Three small motors in a robot vacuum cleaner, two for the wheels and one for the brushes, start their gear trains with the same pinion. Design that pinion.

- Shaft: knurled steel, 2.3 mm in diameter, standing 9 mm out of the motor's face. Round it the motor's boss, 10 mm in diameter, stands 2 mm out of that face.
- Driven gear: acetal, 50 teeth, module 0.6, 20° pressure angle, profile shift −0.35. Centre distance 18.6 mm. Its teeth lie 2.6 to 6.6 mm from the motor's face.
- Screw heads on the motor's mounting wall come within 5.5 mm of the shaft's axis, up to 4.1 mm from the motor's face.
- Up to 8,000 rpm and 0.016 N m, in both directions, in grease.
- It must not slip or work loose on the shaft.
- 150,000 a year in all.

Centre distance and mating gear leave 12 teeth: 2 x 18.6 / 0.6 − 50. So few would be undercut at standard proportions. A shift of +0.35 clears the 0.30 that 12 teeth need, and cancels the gear's −0.35 so the centres stay at 18.6 mm. The tip diameter is 8.8 mm, inside the screw heads.

Each pinion tooth meets the gear about four times as often as a gear tooth does, and the hub must keep its grip on a thin shaft. Steel does both. At 150,000 a year metal injection moulding forms the teeth without cutting.

Sintering alone won't hold a press fit to hundredths, so the bore is cored small, then drilled and reamed to 2.29 mm. That 0.01 mm of interference is ample for 0.016 N m, with 1.9 mm of steel between bore and tooth root. The length of 4.8 mm overlaps the gear's 4 mm face at both ends.

CAD program (CadQuery, mm):

```python
"""Motor pinion. z = 0 is its end toward the motor, 2.3 mm from the motor's face."""

import math
import cadquery as cq

FINE_MODULE = 0.6
PINION_TEETH = 12
SHIFT = 0.35
BACKLASH = 0.07  # taken off each gear's teeth
PLANE_PITCH = 4.8
MOTOR_SHAFT = 2.3
PINION_PRESS = 0.01
PINION_BORE = MOTOR_SHAFT - PINION_PRESS


def teeth(module, count, shift=0):
    """An involute gear of 20 degrees, with a tooth on +x."""
    pitch, pressure = module * count / 2, math.radians(20)
    base, root, tip = pitch * math.cos(pressure), pitch - (1.25 - shift) * module, pitch + (1 + shift) * module
    thick = module * (math.pi / 2 + 2 * shift * math.tan(pressure)) - BACKLASH

    def flank(radius, side, k):
        roll = math.acos(min(1, base / radius))
        half = thick / (2 * pitch) + math.tan(pressure) - pressure - math.tan(roll) + roll
        angle = side * half + 2 * math.pi * k / count
        return radius * math.cos(angle), radius * math.sin(angle)

    foot = max(root, base)
    middle = (foot + tip) / 2
    outline = cq.Workplane("XY").moveTo(*flank(root, -1, 0))
    for k in range(count):
        if k > 0:
            outline = outline.lineTo(*flank(root, -1, k))
        if root < foot:
            outline = outline.lineTo(*flank(foot, -1, k))
        outline = (
            outline.threePointArc(flank(middle, -1, k), flank(tip, -1, k))
            .lineTo(*flank(tip, 1, k))
            .threePointArc(flank(middle, 1, k), flank(foot, 1, k))
        )
        if root < foot:
            outline = outline.lineTo(*flank(root, 1, k))
    return outline.close()


# Steel, moulded from powder, sintered and reamed
result = (
    teeth(FINE_MODULE, PINION_TEETH, SHIFT)
    .extrude(PLANE_PITCH)
    .faces(">Z")
    .workplane(origin=(0, 0, 0))
    .hole(PINION_BORE)
)
```
